- Front plate of a sonar unit on a driverless vehicle: it carries two ranging heads and closes their housing.
- Housing: 248 x 132 mm outside with 6 mm corners, flush with the plate; its pocket is 200 x 104 mm. Datum: the centre.
- Heads: 60 mm bodies, 50 mm to each side, 17 mm deep from the plate's front face, so 14 mm behind a 3 mm plate; an 84 mm flange rests on the front. 60 g each.
- Screws: M5, at 112 mm to each side and 41 mm up and down.
- It should look white and stay so, in coolant mist and with frequent wiping.
- Yearly number: 160.

The heads weigh 120 g together, so the plate needs little strength. It needs a clean face that lasts. White acrylic is coloured right through and can't chip like paint. A sheet of 3 mm is stiff enough over the 104 mm pocket, and the laser leaves a smooth edge. That edge is left in tension, though, and coolant, cleaners or glue would start cracks in it. So the cut plate must be annealed, two hours at 80 °C with slow cooling, before the heads are glued in.

The two head openings are 60.4 mm, an easy fit for the bodies. The 84 mm flanges then overlap the plate by almost 12 mm all round, which gives a broad seat to glue. Between the openings 39.6 mm of plate remain.

Four 5.5 mm holes leave the M5 screws some play, as acrylic cracks if a screw forces it sideways. They lie outside the pocket's ends, where the housing backs the sheet.

CAD program (build123d, mm):

```python
"""Sonar panel."""

from functools import cache
from build123d import *

SONAR = (248, 132, 42)
SONAR_FACE = 3
SONAR_SCREW = (112, 41)
SONAR_HEAD_X = 50
FREE = {3: 3.4, 4: 4.5, 5: 5.5, 6: 6.6, 8: 9, 10: 11, 12: 13.5, 14: 15.5, 16: 17.5, 20: 22}  # ISO 273, medium
UP = (0, 0, 1)
RIGHT = (1, 0, 0)
UNDER = (Align.CENTER, Align.CENTER, Align.MAX)
CUT = Mode.SUBTRACT
SIDES = (-1, 1)


def at(x=0, y=0, z=0, way=UP):
    """A place on a face that looks along way; on an upright face its own y points up."""
    return Location(Plane((x, y, z), RIGHT if way[2] else (-way[1], way[0], 0), way))


def grid(x, y, z=0, way=UP):
    return [at(i * x, j * y, z, way) for i in SIDES for j in SIDES]


def drill(places, d, depth):
    with Locations(*places):
        Cylinder(d / 2, depth, align=UNDER, mode=CUT)


def outline(size, radius, plane=Plane.XY, centre=(0, 0)):
    with BuildSketch(plane) as sketch:
        with Locations(centre):
            RectangleRounded(size[0], size[1], radius)
    return sketch.sketch


@cache
def make_sonar_panel():
    with BuildPart() as panel:
        extrude(outline(SONAR, 6), SONAR_FACE)
        drill(grid(*SONAR_SCREW, SONAR_FACE), FREE[5], SONAR_FACE)
        drill([at(s * SONAR_HEAD_X, 0, SONAR_FACE) for s in SIDES], 60.4, SONAR_FACE)
    return panel.part


result = make_sonar_panel()
```
